- This roller is turned by solder wire running past, and turns an encoder, so that the length fed is known.
- Datum: face of the feeder's plate.
- Encoder: 600 pulses a turn; 5 mm shaft with a 0.5 mm flat, standing 16 mm out of the plate.
- Wire: 0.8 to 1.2 mm, its centre 12 mm above the plate. A grooved roller presses it on with about 20 N.
- Resolution: 0.1 mm of wire must give at least one pulse. The wire mustn't slip.
- Room: 11 mm around the shaft's axis, except on the wire's side. There the pressing roller's lever fills the first 7.9 mm above the plate, and ends 1 mm short of that roller's rim. The encoder can be placed to suit the roller.
- Flux residue is present.
- 400 a year.

Resolution sets the diameter. One pulse per 0.1 mm allows 600 × 0.1 = 60 mm of circumference, or 19 mm across. I take 16 mm: 50.3/600 = 0.084 mm a pulse, and 3 mm free to the neighbours. Only the pressing roller's lever is nearer: it stays 1 mm outside the 16 mm circle, and 2.5 mm from the hub.

The rim is 7 mm wide, from 8.5 to 15.5 mm above the plate, so the wire runs on its middle. It is knurled to bite the soft solder. Rim and bore are turned in one chucking, because any runout between them would show as a length error within each turn.

Below the rim a 13 mm hub carries an M3 set screw onto the shaft's flat. Its 4 mm wall gives eight turns of thread. The hub starts 1 mm off the plate, so it doesn't rub.

The roller drives only an encoder, so it needn't be hardened. Stainless 303 turns well and stands up to flux.

The part in build123d (millimetres):

```python
"""Measuring roller."""

from build123d import *

def on(face, level, points):
    """Places on a face that looks along +X, -Y and so on, with their z out of it; points give the other two coordinates."""
    k = "XYZ".index(face[1])
    normal = tuple(int(face[0] + "1") * (i == k) for i in range(3))
    return [Plane((*p[:k], level, *p[k:]), x_dir=(0, 1, 0) if k == 0 else (1, 0, 0), z_dir=normal).location for p in points]


PITCH = {3: 0.5, 4: 0.7, 5: 0.8, 6: 1, 8: 1.25, 12: 1.5}
MEASURE_D = 16
ROLLER_TOP = 15.5
ROLLER_SCREW_Z = 4.5
DOWN = (Align.CENTER, Align.CENTER, Align.MAX)
CUT = Mode.SUBTRACT


def outline(plane, corners):
    """A polygon; a third number on a corner is its radius."""
    with BuildSketch(plane) as sketch:
        Polygon(*[c[:2] for c in corners], align=None)
        for u, v, *radius in corners:
            if radius:
                fillet(sketch.vertices().sort_by_distance((u, v, 0))[0], radius[0])
    return sketch.sketch


def turned(*corners):
    """Half section of a round piece, as (diameter, z)."""
    return outline(Plane.XZ, [(d / 2, *rest) for d, *rest in corners])


def drill(places, d, deep):
    with Locations(*places):
        Cylinder(d / 2, deep, align=DOWN, mode=CUT)


def tap(places, size, deep, blind=False):
    """A thread at its major diameter; a blind one has three pitches of core hole under it."""
    drill(places, size, deep)
    if blind:
        drill(places, size - PITCH[size], deep + 3 * PITCH[size])


d = MEASURE_D

with BuildPart() as roller:
    revolve(turned((5, 1), (13, 1), (13, 7.7), (14.6, 8.5), (d, 8.5), (d, ROLLER_TOP - 0.3), (d - 0.6, ROLLER_TOP), (5, ROLLER_TOP)), Axis.Z)
    tap(on("+Y", 6.5, [(0, ROLLER_SCREW_Z)]), 3, 6.5)

result = roller.part
```
